What it does: frees a pair of locked pliers when a finger lifts its tail. While they are locked, it is also the stop that the toggle link rests on.

- Datum: its rivet, 3.1 mm across; x to the tail, y up, in mm.
- It lies in a handle 7 wide inside, with a round floor of radius 3.5. The floor's lowest line is 7.3 under the datum, 6.3 under it at x = 44 and 7.2 at the handle's end, x = 57.5.
- The link's straight underside, 4 thick, must rest on it at (5.8, 6.8), where it rises 13.5° toward the tail. Lifting the tail must push the link up.
- A fixed plate, 1.5 thick, stands in the middle plane round the rivet, reaching 3.2 above it; ahead of the rivet its top edge slopes straight down from (-1.8, 2.6) to (-7.4, -1.5). It must end the lift at about 21°.
- Force at the link: 130 N locked, before friction. The finger should need no more than 50 N.
- Damp and grit. Yearly need: 50,000.

The lever must straddle a plate and still fit a 7 mm space, so it is an upturned channel: 6.4 mm wide in 1 mm sheet, which leaves 4.4 mm inside. I press it from 16MnCr5, case-harden it because the link rolls on its back, and chrome it.

The back rises into a smooth hump just behind the rivet. The link's underside touches it tangentially at (5.8, 6.8), about 7 mm of leverage from the rivet. The tail reaches 79 mm, some 21 mm past the handle, so a finger gets under it at about 75 mm. That is ten to one: 130 × 7.2 / 75 = 12 N before friction. The loaded joints will add to that, so the 50 N has to be tested.

The side edges rest on the handle's round floor only near its rear end, at about x = 57, so the locked load goes mostly into the rivet. The plate meets the inside of the back to end the lift.

The model, in OpenSCAD:

```openscad
// Release lever.

$fn = 96;

LEVER_W = 6.4;
LEVER_SHEET = 1;
LEVER_DEPTH = -12;
LEVER_SPINE = [[-16, -4.1, 0], [11.5, 5.7, 45], [46, 2.2, 190], [87, -8.1, 0]];
LEVER_SIDE = [
    [-6, -1.2, 1], [0, -3.6, 4], [6, -3.6, 8], [20, 1.5, 30],
    [44, -3.2, 100], [79.6, -8.3, 1], [69, 12, 0], [-6, 12, 0]
];
LEVER_HOLE = 3.2;

ARC_STEPS = 24;  // segments in each rounded corner

function heading(start, end) = atan2(end.y - start.y, end.x - start.x);

// The arc that rounds one corner (x, y, radius), as points (x, y, heading).
function corner_arc(before, corner, after) =
    let (
        arriving = heading(before, corner),
        turn = heading(corner, after) - arriving,
        radius = sign(turn) * corner[2],  // positive when turning left
        reach = radius * tan(turn / 2),
        centre = [corner.x, corner.y]
            - reach * [cos(arriving), sin(arriving)]
            + radius * [-sin(arriving), cos(arriving)]
    )
    [for (i = [0:ARC_STEPS])
        let (a = arriving + turn * i / ARC_STEPS)
        [centre.x + radius * sin(a), centre.y - radius * cos(a), a]];

// A line through the corners (x, y, radius), with each inner corner rounded to its radius,
// as points (x, y, heading).
function rounded(corners) =
    let (last = len(corners) - 1)
    [
        [corners[0].x, corners[0].y, heading(corners[0], corners[1])],
        for (i = [1:last - 1])
            each corner_arc(corners[i - 1], corners[i], corners[i + 1]),
        [corners[last].x, corners[last].y, heading(corners[last - 1], corners[last])]
    ];

module outline(corners) {
    // starts and ends on the last corner, which is sharp
    last = len(corners) - 1;
    line = rounded([corners[last], for (i = [0:last - 1]) corners[i]]);
    polygon([for (p = line) [p.x, p.y]]);
}

// A round-backed body along the spine, whose flat sides reach down to depth (negative) from it.
module trough(spine, width, depth) {
    path = rounded(spine);
    // (across, up) from the spine
    profile = [
        for (a = [0:360 / $fn:180]) width / 2 * [cos(a), sin(a)],
        [-width / 2, depth],
        [width / 2, depth]
    ];
    n = len(profile);
    end = (len(path) - 1) * n;  // first point of the last section

    polyhedron(
        points = [
            for (p = path, q = profile)
                [p.x - q.y * sin(p[2]), p.y + q.y * cos(p[2]), q.x]
        ],
        faces = [
            for (j = [1:n - 2]) [0, j + 1, j],
            for (i = [0:n:end - n], j = [0:n - 1])
                let (k = (j + 1) % n)
                each [[i + j, i + k, i + n + k], [i + j, i + n + k, i + n + j]],
            for (j = [1:n - 2]) [end, end + j, end + j + 1]
        ],
        convexity = 4
    );
}

// Sheet folded round the spine and trimmed to its side outline.
module channel(spine, side, width, sheet, depth) {
    difference() {
        intersection() {
            trough(spine, width, depth);
            linear_extrude(2 * width, center = true, convexity = 4)
                outline(side);
        }
        trough(spine, width - 2 * sheet, depth * 1.1);
    }
}

module lever() {
    difference() {
        channel(LEVER_SPINE, LEVER_SIDE, LEVER_W, LEVER_SHEET, LEVER_DEPTH);
        cylinder(d = LEVER_HOLE, h = 2 * LEVER_W, center = true);
    }
}

lever();
```
